A hollow thumb button needs a cover that gives the thumb a smooth face and hides a screw. Service staff must be able to take it off again.

- Button's mouth, measured down from its top face: head 19 mm across; bore 15.6 mm, narrowed by a bead to 14.94 mm between 0.7 and 2.7 mm down, and back to 15.6 mm at 3.0. The bead's underside slopes at 45°. Below 3.9 mm the bore narrows.
- The thumb presses with up to 30 N, hundreds of times a day.
- No glue and no screw may hold it.
- It is wiped with 70 % alcohol at 15 to 40 °C.
- Yearly need: 20,000.

Thumb load should go straight into the button, not through the catches. The cover therefore has a rim 18.4 mm across that rests on the head's top face. That ring has about 75 mm², so 30 N gives 0.4 MPa. The top is a low dome, 3 mm high.

A skirt 0.85 to 1 mm thick drops 4 mm into the bore. Two pairs of slits free a tongue 4.4 mm wide on each side, and each tongue has a barb that hooks 0.33 mm under the bead. The barbs' upper faces slope at 45° like the bead, so they hold in use but slide out when the cover is prised. A notch 3 mm wide and 0.6 mm high at the back of the rim takes the blade.

Acetal suits tongues that must spring more than once, and alcohol doesn't harm it. Injection moulding makes the cover in one shot, with two slides for the barbs and slits.

The model, in FreeCAD:

```python
"""Button insert."""

import math

import FreeCAD as App
import Part
from FreeCAD import Vector

HEAD_R = 9.5
INSERT_H = 3
BEAD_R = 7.8
BEAD = 0.33
BEAD_Z = 3


def turned(edges, arc=360, middle=180):
    """The outline in the XZ plane revolved about z, through an arc whose middle lies at that azimuth."""
    solid = Part.Face(Part.Wire(edges)).revolve(Vector(0, 0, 0), Vector(0, 0, 1), arc)
    if arc < 360:
        solid.rotate(Vector(0, 0, 0), Vector(0, 0, 1), middle - arc / 2)
    return solid


def outline(points):
    """Straight edges through the points (r, z)."""
    return Part.makePolygon([Vector(r, 0, z) for r, z in points]).Edges


rim, neck, end = HEAD_R - 0.3, BEAD_R - BEAD - 0.03, -BEAD_Z - 1

# Shoulder of radius 3.2, bulging outwards
low, high = Vector(rim, 0, 0), Vector(rim - 2.8, 0, INSERT_H - 0.45)
chord = high - low
sagitta = 3.2 - math.sqrt(3.2**2 - (chord.Length / 2) ** 2)
outward = Vector(chord.z, 0, -chord.x).normalize()
shoulder = Part.Arc(low, (low + high) * 0.5 + outward * sagitta, high).toShape()

# Shallow crown, level at the axis
top = Vector(0, 0, INSERT_H)
drop = top.z - high.z
crown_r = (high.x**2 + drop**2) / (2 * drop)
half = high.x / 2
crown_mid = Vector(half, 0, INSERT_H - crown_r + math.sqrt(crown_r**2 - half**2))
crown = Part.Arc(high, crown_mid, top).toShape()

underside = outline([(0, INSERT_H), (0, 1), (neck - 1, 0.6), (neck - 0.9, end), (neck - 0.05, end), (neck, 0), (rim, 0)])
body = turned([shoulder, crown] + underside)

# Two slit tongues snap under the button's bead; their sloping catches let go when a blade prises at the notch
barb = [(neck - 0.5, end), (neck - 0.05, end), (BEAD_R, -BEAD_Z - 0.2), (BEAD_R, -BEAD_Z), (neck - 0.5, BEAD_R - neck + 0.5 - BEAD_Z)]
barb.append(barb[0])
body = body.multiFuse([turned(outline(barb), 40, azimuth) for azimuth in (180, 0)]).removeSplitter()
for y in (-2.8, 2.8):
    body = body.cut(Part.makeBox(2 * rim, 1.2, -end, Vector(-rim, y - 0.6, end)))
body = body.cut(Part.makeBox(3, 2.4, 0.6, Vector(-1.5, rim - 1.2, 0)))

result = body.removeSplitter()
Part.show(result)
```
